- First gear of a toy's gearmotor, fixed on the motor's shaft.
- Heights are from the motor's front face. The steel shaft is 2 mm thick and 9 mm long; a bearing boss round it is 1.6 mm high, and the housing's cover begins at 5.5 mm.
- It drives a plastic wheel of 36 teeth, module 0.5, 20 degrees, profile shift -0.3, thinned by 0.15 mm for backlash. The wheel's axis is 11.5 mm away and its teeth lie between 1.9 and 4.4 mm.
- 17,000 rpm, both ways, up to about 2 mN m; greased, in a closed housing.
- It must not slip on the shaft, and the bench has no time for glue or set screws.
- 40,000 a year.

A centre distance of 11.5 mm with 36 teeth of module 0.5 leaves 10 for the pinion. So few teeth tend to be undercut at the root. Shifting them out by 0.3 eases that, matches the wheel's -0.3 and keeps the distance.

The load is small: 2 mN m at a 2.5 mm pitch radius is 0.8 N. Quiet running counts for more, and moulded acetal gives that in grease.

The bore is 0.06 mm under the shaft, so the pinion presses on and holds by itself. About 1.05 mm of plastic remains between bore and tooth root to carry that stretch of 3%. Acetal relaxes with time, so the grip needs an ageing test.

The pinion is 3.2 mm long, from 1.8 to 5.0 mm. It covers the wheel's full width and clears the bearing boss by 0.2 mm and the cover by 0.5 mm.

The part in OpenSCAD (millimetres):

```openscad
// Motor pinion. z points away from the motor; z = 0 lies 7 mm above the motor's front face.

$fn = 96;
eps = 0.01;

MODULE = 0.5;
SHIFT = 0.3;
PINION_TEETH = 10;
MOTOR_SHAFT = 2;
PINION_Z = [-2, -5.2];
PINION_TIGHT = 0.06;

// Points of the arc from a through b to c, for arcs of less than half a turn.
function arc(a, b, c, steps = 12) =
    let (
        u = b - a,
        v = c - a,
        centre = a + [v.y * (u * u) - u.y * (v * v), u.x * (v * v) - v.x * (u * u)] / (2 * cross(u, v)),
        from = a - centre,
        to = c - centre,
        sweep = atan2(cross(from, to), from * to)
    )
    [for (i = [0:steps])
        let (t = sweep * i / steps)
        centre + [from.x * cos(t) - from.y * sin(t), from.x * sin(t) + from.y * cos(t)]];

// The involute's polar angle, in degrees.
function involute(angle) = tan(angle) * 180 / PI - angle;

// Involute teeth of 20 degrees; the first points along x.
module gear_outline(teeth, size, shift) {
    pressure = 20;
    pitch_r = size * teeth / 2;
    base = pitch_r * cos(pressure);
    tip = pitch_r + size * (1 + shift);
    root = pitch_r - size * (1.25 - shift);
    half = (90 + 2 * shift * tan(pressure) * 180 / PI) / teeth + involute(pressure);
    low = max(base, root);

    function flank(tooth, side, r) =
        let (angle = 360 * tooth / teeth + side * (half - involute(acos(min(base / r, 1)))))
        r * [cos(angle), sin(angle)];

    polygon([
        for (k = [0:teeth - 1])
            each concat(
                low > root ? [flank(k, -1, root)] : [],
                arc(flank(k, -1, low), flank(k, -1, (low + tip) / 2), flank(k, -1, tip)),
                arc(flank(k, 1, tip), flank(k, 1, (low + tip) / 2), flank(k, 1, low)),
                low > root ? [flank(k, 1, root)] : []
            )
    ]);
}

module pinion() {
    height = PINION_Z[0] - PINION_Z[1];
    translate([0, 0, PINION_Z[1]])
        difference() {
            linear_extrude(height)
                gear_outline(PINION_TEETH, MODULE, SHIFT);
            translate([0, 0, -eps])
                cylinder(r = (MOTOR_SHAFT - PINION_TIGHT) / 2, h = height + 2 * eps);
        }
}

pinion();
```
